A hand lever on a freezer door pulls the door shut with a cam. The cam should roll on its striker pin, not scrape along it, and your part goes between the two.

The pin is stainless steel, 10 mm in diameter, with 16 mm of free length between its plate and its head. The head is 12 mm across and must not touch the cam. The cam is a track in a painted aluminium casting, 13.9 mm wide at the narrowest place that the part enters. It reaches over only the 8.5 mm of the pin next to the head, and its flanks lean in by 1.5 degrees toward the head.

The load is up to 510 N across the pin, while the lever turns through 90 degrees. Nobody will ever oil it, and it works in damp air at room temperature. We need 2,000 a year.

With no oil, the bore has to run dry on stainless steel, which phosphor bronze does without seizing. The cam reaches over only the outer 8.3 mm of the roller. Spread evenly over that, the load would put 510 / (10 x 8.3) = 6.1 MPa on the bore, but it isn't spread evenly. The flank leans by 1.5 degrees, and the roller can tilt on the pin by only 0.1 mm in 15.7 mm, or 0.4 degrees, so the flank bears on the roller's rim at the head end. If about 3 mm of the bore then carries the load, the pressure there is 510 / (10 x 3) = 17 MPa. Bronze still bears that at hand speed, but the bore wears there first, and the rim cuts through the cam's paint and dents the aluminium. To spread the load, the outside should taper by 1.5 degrees over the 8.3 mm at the head end, down to 12.6 mm, which still keeps the cam about 0.2 mm off the head. The model doesn't have this taper yet.

The outside is 13 mm. That keeps the cam about 0.4 mm off the pin's 12 mm head and leaves 0.9 mm in the narrowest part of the track, so the roller touches one flank and can turn. The bore is 10.1 mm, which leaves a wall of 1.45 mm.

Its length of 15.7 mm takes up the pin's free length less 0.3 mm of end play. A plain ring like this is turned from bar, bored and parted off in one setting, then nickel-plated. Where the plating wears off in the bore, the bronze runs on.

The model, in build123d:

```python
"""Roller."""

from build123d import *

ON = (Align.CENTER, Align.CENTER, Align.MIN)
CUT = Mode.SUBTRACT
ROLLER_D, ROLLER_L = 13, 15.7
ROLLER_BORE = 10.1


def rod(d, z0, z1, mode=Mode.ADD, places=((0, 0),)):
    """Cylinders along z."""
    with Locations(*[(x, y, z0) for x, y in places]):
        Cylinder(d / 2, z1 - z0, align=ON, mode=mode)


d = ROLLER_D
bore = ROLLER_BORE
length = ROLLER_L

with BuildPart() as p:
    rod(d, 0, length)
    rod(bore, 0, length, CUT)

result = p.part
```
